Folding arm of a small quadcopter, carrying one motor. 100,000 a year. Datum: hinge axis; x along the arm, z = 0 at its top, angles counter-clockwise from x; mm.

- Hinge post 6 thick at its foot, z -7.7, narrowing upward by 0.6° a side. The root turns on a collar at z -7; a washer, 8 across, presses on its top with 17 N.
- A sprung nose on the hull, radius 1.1, presses on the root, and must hold the arm at 149.5° (open) and about 273° (folded). Unbent, its tip stands 5.8 from the axis; the spring behind it stands at 6.85.
- Open, a hull stop meets a face on the line (-3.7, 5.6) to (6, 12).
- Motor axis at (73.5, 7), seat at z -2.2. Base 13 across, with a notch 1.4 wide toward +x; three M1.6 holes on a 9.5 circle at 60°, 180°, 300°. The 19 mm bell turns above z 0.3; its shaft, with a collar 2.8 across, reaches down to z -3.1.
- Three 0.7 leads run from motor to hinge and leave upward.
- A separate plate closes the underside at z -10. At x 23 and 59, y 7, its two towers rise to z -7.3 and take thread-forming screws 1.7 x 6 from below.
- Thrust 0.7 N at the motor axis; landing 5 N upward at x 75.5.

Stiffness for little mass, and a way for three leads: that suggests a channel. It is 10 x 10 mm, moulded in ABS with 1.1 mm walls and open below, where the plate closes it.

The root is only 7 mm high, so the step behind it is the beam's weakest section. A landing puts 5 x 61 = 305 N mm there; with a section modulus of about 32 mm³, counting the rib along the inner wall, that is about 10 MPa, against some 40 MPa for ABS. Four diagonal ribs stiffen the open channel against twist and leave a way for the leads on one side.

The root is a 13.4 mm ring with a 6.15 mm bore. Its open notch, 0.7 mm deep, lies at 147.5°, 2° past the stop, so the nose keeps pushing the arm against the stop. The folded notch is 0.95 mm deep: the spring rests nearly unbent there and takes no set in storage. The leads rise through a curved slot beside the post.

In the 20 mm pod three lugs centre the motor, and the longest enters its notch.

CAD program (CadQuery, mm):

```python
"""Arm B."""

import math
import cadquery as cq

THIN = 1.1
DRAFT = 0.6
FAR = 120  # reach of cutters
PILOT_D = 1.35
BOSS_D = 3.9
LEAD_IN = 0.3
ARM_ANGLE, FOLD = 59.5, {"front": 122.7, "rear": 125}  # degrees: the open arm from the hull's long axis, and how far a front and a rear arm fold
ARM_L, ARM_OFFSET, ARM_W, ARM_H, ARM_DRAFT = 73.5, 7, 10, 10, 1
ARM_BEVEL, ARM_BEVEL_X, ARM_STEP = (1.8, 1.2), 13, (14.5, 17)
RING_D, RING_H, ROOT_WALL, HEEL_X, FLANK_X = 13.4, 7, 1.4, 6, 11.5
POD_D, POD_DRAFT = 20, 1.7
ARM_SCREWS, CUP_H = (23, 59), 2.7
BRACES, BRACE_T, BRACE_Z, LEAD_WAY = 4, 0.9, -8.6, (2.4, -6.3)  # diagonal ribs in the channel, and where the leads pass under them
POD_SEAT, POD_HOLE_D, POD_SLOT, POD_KEY = -2.2, 5.4, (-7.6, 1.6, 4.6), (1.2, 0.9)
POST_D = 6
POST_PLAY = 0.15
SLEEVE_D = 8
NOSE_R, NOTCH, NOTCH_FLANK, NOTCH_PAST = 1.1, 0.7, 40, 2  # the open arm's notch lies so many degrees beyond its stop, so that the nose rides on one flank
STOW_NOTCH = 0.95  # the folded arm's notch is deeper: the leaf rests nearly unbent, and takes no set in storage
ROOT_RIBS = [((0, 0), (7.3, -0.9), THIN), ((0, 0), (13, 3.6), THIN), ((10.2, 3.3), (20.5, 3.4), 1.8)]  # from, to, thickness
WIRE_WAY = (4.65, 1, 165, 60)  # radius, width, start and sweep of the slot for the motor leads
BASE_D = 13
BASE_CIRCLE = 9.5


def tan(degrees):
    return math.tan(math.radians(degrees))


def polar(r, degrees):
    return r * math.cos(math.radians(degrees)), r * math.sin(math.radians(degrees))


def oblong(x0, x1, y0, y1):
    return [(x0, y0), (x1, y0), (x1, y1), (x0, y1)]


def normal(p, q):
    """The unit vector to the left of the way from p to q."""
    length = math.hypot(q[0] - p[0], q[1] - p[1])
    return (p[1] - q[1]) / length, (q[0] - p[0]) / length


def inset(points, d):
    """A counter-clockwise outline of straight sides, moved in by d with sharp corners."""
    moved = []
    for a, b, c in zip(points[-1:] + points, points, points[1:] + points[:1]):
        u, v = normal(a, b), normal(b, c)
        s = d / (1 + u[0] * v[0] + u[1] * v[1])
        moved.append((b[0] + s * (u[0] + v[0]), b[1] + s * (u[1] + v[1])))
    return moved


def outline(points, z):
    """A wire of straight sides at z; a point marked "arc" is the middle of an arc between its neighbours."""
    wire, middle = cq.Workplane(origin=(0, 0, z)).moveTo(*points[0]), None
    for point in points[1:]:
        if len(point) > 2:
            middle = point[:2]
        elif middle:
            wire, middle = wire.threePointArc(middle, point), None
        else:
            wire = wire.lineTo(*point)
    return wire.close().val()


def between(first, last, z0, z1):
    """A solid with straight flanks from one outline at z0 to another at z1."""
    return cq.Solid.makeLoft([outline(first, z0), outline(last, z1)], True)


def prism(points, z0, z1, slope=DRAFT):
    """An outline that holds at z0 and narrows by its draft toward z1."""
    return between(points, inset(points, abs(z1 - z0) * tan(slope)), z0, z1)


def pin(x, y, d, z0, z1, slope=DRAFT):
    """A round boss or hole that is d across at z0 and narrows toward z1."""
    height = abs(z1 - z0)
    way = cq.Vector(0, 0, 1 if z1 > z0 else -1)
    return cq.Solid.makeCone(d / 2, d / 2 - height * tan(slope), height, cq.Vector(x, y, z0), way)


def bar(p, q, width):
    """The outline of a rib from p to q."""
    side = normal(p, q)
    return [(a[0] + s * side[0] * width / 2, a[1] + s * side[1] * width / 2) for a, s in ((p, -1), (q, -1), (q, 1), (p, 1))]


def pilot(x, y, z, depth):
    """The hole for a thread-forming screw with its lead-in, from z up."""
    mouth = z - 0.01
    return pin(x, y, PILOT_D, mouth, z + depth).fuse(pin(x, y, PILOT_D + 2 * LEAD_IN, mouth, z + LEAD_IN + 0.1, 45))


def guide(x, y, angle, z0, z1, depth, width):
    """A post with a lead-in that the motor's base slides down; it stands behind x, y, the way that angle points."""
    post = cq.Workplane(obj=prism(oblong(0, depth, -width / 2, width / 2), z1, z0, -DRAFT))
    post = post.faces(">Z").edges("<X").chamfer(2 * LEAD_IN)
    return post.val().moved(cq.Location((x, y, 0), (0, 0, 1), angle))


def tangent(point, way, r=RING_D / 2):
    """Where a straight side from point meets the hinge ring."""
    turn = math.atan2(point[1], point[0]) + way * math.acos(r / math.hypot(*point))
    return polar(r, math.degrees(turn))


INNER, OUTER = ARM_OFFSET - ARM_W / 2, ARM_OFFSET + ARM_W / 2
HEEL, FLANK = (HEEL_X, OUTER), (FLANK_X, INNER)
OPEN_AT, STOW_AT = (90 + ARM_ANGLE + fold for fold in (-NOTCH_PAST, sum(FOLD.values()) / 2))


def notch(angle, depth):
    """A vee with a round floor, in the ring at that angle."""
    centre = RING_D / 2 - depth + NOSE_R

    def vee(r):
        x, y = polar(r, 180 - NOTCH_FLANK)
        foot, rim = (centre + x, y), (centre + x + 1, y + 1 / tan(NOTCH_FLANK))
        return [(rim[0], -rim[1]), rim, foot, (centre - r, 0, "arc"), (foot[0], -foot[1])]

    z0, z1 = -RING_H - 0.1, 0.1
    cutter = between(vee(NOSE_R), vee(NOSE_R + (z1 - z0) * tan(ARM_DRAFT)), z0, z1)
    return cutter.moved(cq.Location((0, 0, 0), (0, 0, 1), angle))


def root_plan(d=0):
    """The arm's root: ring, heel and flank, moved in by d."""
    r = RING_D / 2 - d
    corners = [tangent(HEEL, 1), tangent(FLANK, -1), FLANK, (ARM_BEVEL_X, INNER), (ARM_BEVEL_X, OUTER), HEEL]
    flank, *end, heel = inset(corners, d)[2:]
    return [tangent(heel, 1, r), (*polar(r, 220), "arc"), tangent(flank, -1, r), flank, *end, heel]


def root(d=0, z1=0):
    return between(root_plan(d), root_plan(d + (z1 + RING_H) * tan(ARM_DRAFT)), -RING_H, z1)


def beam(d=0):
    """The arm's beam with its two bevels, moved in by d."""
    half = lambda z: ARM_W / 2 - d - (z + RING_H) * tan(ARM_DRAFT)
    low, high = -ARM_H - d, -ARM_BEVEL[1] - d / 2
    side = [(half(low), low), (half(high), high), (ARM_W / 2 - ARM_BEVEL[0] - d / 4, -d)]
    points = [(ARM_OFFSET + y, z) for y, z in side + [(-y, z) for y, z in side[::-1]]]
    x0, x1 = ARM_BEVEL_X - 0.5 - d, ARM_L - POD_D / 4
    return cq.Workplane("YZ", origin=(x0, 0, 0)).polyline(points).close().extrude(x1 - x0)


def pod(d=0, z0=-ARM_H, z1=0):
    return pin(ARM_L, ARM_OFFSET, POD_D - 2 * d - 2 * (z0 + ARM_H) * tan(POD_DRAFT), z0, z1, POD_DRAFT)


def arm_step():
    """What is taken off under the root, so that it turns on the collar at z -7."""
    points = [(-FAR, -RING_H), (ARM_STEP[0], -RING_H), (ARM_STEP[1], -ARM_H), (ARM_STEP[1], -FAR), (-FAR, -FAR)]
    return cq.Workplane("XZ").polyline(points).close().extrude(FAR, both=True)


def arm_room(d):
    """The channel for the motor leads, and the room under the motor's seat."""
    seat = cq.Workplane(origin=(ARM_L, ARM_OFFSET, POD_SEAT - d)).circle((POD_D - 0.3) / 2).extrude(1 - POD_SEAT + d)
    return beam(d).cut(seat).union(root(ROOT_WALL, -d)).union(pod(d, -ARM_H - 1, POD_SEAT - d))


def braces():
    """Diagonal ribs between the two bosses keep the open channel from twisting at the rotors' speed."""
    first, last, reach = ARM_SCREWS[0] + BOSS_D, ARM_SCREWS[1] - BOSS_D, ARM_W / 2 - THIN / 2
    nodes = [(first + (last - first) * k / BRACES, ARM_OFFSET - reach * (-1) ** k) for k in range(BRACES + 1)]
    ribs = cq.Workplane()
    for k, (a, b) in enumerate(zip(nodes, nodes[1:])):
        rib = prism(bar(a, b, BRACE_T), BRACE_Z, -THIN / 2, -DRAFT)
        ribs = ribs.union(rib) if k else cq.Workplane(obj=rib)
    ribs = ribs.intersect(beam(THIN / 2))
    return ribs.cut(prism(oblong(0, ARM_L, ARM_OFFSET + LEAD_WAY[0], OUTER + 1), LEAD_WAY[1], -ARM_H, -3))


def wire_slot():
    """The curved slot for the motor leads, with round ends."""
    radius, width, start, sweep = WIRE_WAY
    inner, outer = radius - width / 2, radius + width / 2
    middle, end = start + sweep / 2, start + sweep
    tip, lap = math.hypot(radius, width / 2), math.degrees(math.atan2(width / 2, radius))
    return (
        cq.Workplane()
        .moveTo(*polar(outer, start))
        .threePointArc(polar(outer, middle), polar(outer, end))
        .threePointArc(polar(tip, end + lap), polar(inner, end))
        .threePointArc(polar(inner, middle), polar(inner, start))
        .threePointArc(polar(tip, start - lap), polar(outer, start))
        .close()
        .extrude(-2 * THIN)
    )


def base_holes():
    return [polar(BASE_CIRCLE / 2, a) for a in (60, 180, 300)]


def make_arm_b():
    """The arm of the two counter-clockwise rotors."""
    arm = cq.Workplane(obj=root()).union(beam()).union(pod())
    arm = arm.cut(arm_room(THIN)).cut(arm_step())
    arm = arm.cut(pin(ARM_L, ARM_OFFSET, POD_D - 2 * THIN - 0.7, 0, POD_SEAT, 1))
    # sleeve on the hinge post, its ribs, the two notches, and the slot for the leads
    arm = arm.union(pin(0, 0, SLEEVE_D, -RING_H, -THIN / 2, -DRAFT))
    for rib in [*ROOT_RIBS, ((0, 0), polar(RING_D / 2 - 1, STOW_AT), 2)]:
        arm = arm.union(prism(bar(*rib), -RING_H, 0.1 - THIN, -DRAFT))
    arm = arm.cut(pin(0, 0, POST_D + POST_PLAY, -RING_H, 0))
    arm = arm.edges("%CIRCLE").filter(lambda e: abs(e.radius() - (POST_D + POST_PLAY) / 2) < 0.01).chamfer(0.3)
    arm = arm.cut(notch(OPEN_AT, NOTCH)).cut(notch(STOW_AT, STOW_NOTCH))
    arm = arm.cut(wire_slot())
    # the motor's seat: three lugs centre its base, and the longest enters its notch
    for angle in (0, 120, 240):
        r = BASE_D / 2 + 0.1 - (0 if angle else POD_KEY[1])
        lug = guide(*polar(r, angle), angle, POD_SEAT - 0.1, POD_SEAT + 1.5, POD_D / 2 - THIN - r, POD_KEY[0])
        arm = arm.union(lug.moved(cq.Location((ARM_L, ARM_OFFSET, 0))))
    openings = (
        cq.Workplane(origin=(ARM_L, ARM_OFFSET, POD_SEAT))
        .circle(POD_HOLE_D / 2)
        .pushPoints(base_holes())
        .circle(1.9 / 2)
        .pushPoints([(POD_SLOT[0], 0)])
        .slot2D(POD_SLOT[2], POD_SLOT[1], 90)
        .extrude(-THIN)
    )
    arm = arm.cut(openings).union(braces())
    # bosses for the cover
    for x in ARM_SCREWS:
        arm = arm.union(pin(x, ARM_OFFSET, BOSS_D - 0.3, CUP_H - ARM_H, -THIN / 2, -DRAFT))
        arm = arm.cut(pilot(x, ARM_OFFSET, CUP_H - ARM_H, ARM_H - CUP_H - THIN))
    return arm


result = make_arm_b()
```
